A clear machine hood is built from 6 mm polycarbonate sheets, and its doors hang on small hinges. One block should serve both places; 360 are needed a year.

As a corner joint:
- Two sheets meet at right angles on the block, and each is held by one M6 x 16 button screw from outside.

As a hinge backing:
- The block lies behind a 6 mm sheet, under a 5 mm hinge leaf 60 mm long. Two M4 screws 40 mm apart pass through leaf and sheet.
- The screw line is 15 mm from the sheet's free edge, and the block may not pass that edge.
- A door pulls on each hinge with about 15 N.

Two blocks also carry a door lock (1,000 N), by one M6 screw each.

The block stays visible through the sheet.

At 360 a year, one plain shape with every hole in it is cheaper than two kinds. I saw 25 x 25 mm 6061 bar to 52 mm, drill it in a jig, tumble it and anodise it.

The hinge sets the size. With the M4 threads on the middle of a face, a 25 mm width reaches 12.5 mm toward the sheet's edge, inside the 15 mm allowed. The 40 mm pitch leaves 4 mm of metal beyond each hole.

The two M6 threads enter neighbouring faces. Each screw goes 10 mm into the block, so on one level the drilled holes would meet. I set them 5 mm above and below the middle, which leaves 4 mm of metal between them. The M4 pair is in a third face, clear of both. Where a block carries the lock, its free M6 thread takes the screw. All threads are blind.

A plain block would take no screw in any of its places, so the model's hole list gives every block all four threads, each on the middle of its face's width:
- M6, 12 mm deep in a 5 mm hole drilled 14 mm: one in the +X face at z = 5, one in the +Y face at z = -5.
- M4, 10.4 mm deep in a 3.3 mm hole drilled 11.8 mm: two in the -Y face, at z = 20 and z = -20.

The model, in OpenSCAD:

```openscad
// Corner block.

$fn = 96;

eps = 0.01;
corner_block = [25, 25, 52];  // the piece's envelope, centred on its origin

// A tapped hole with its mouth at the origin, going into the metal along +z.
module tapped_hole(d, depth, pilot, pilot_depth) {
    r = d / 2;
    core = pilot / 2;
    rotate_extrude()
        polygon([
            [0, -eps],
            [r, -eps],
            [r, depth],
            [core, depth],
            [core, pilot_depth],
            [0, pilot_depth + 0.6 * core]
        ]);
}

difference() {
    cube(corner_block, center = true);

    // first sheet
    translate([corner_block.x / 2, 0, 5])
        rotate([0, -90, 0])
            tapped_hole(6, 12, 5, 14);

    // second sheet, or the door lock
    translate([0, corner_block.y / 2, -5])
        rotate([90, 0, 0])
            tapped_hole(6, 12, 5, 14);

    // upper and lower hinge screws
    for (z = [20, -20])
        translate([0, -corner_block.y / 2, z])
            rotate([-90, 0, 0])
                tapped_hole(4, 10.4, 3.3, 11.8);
}
```
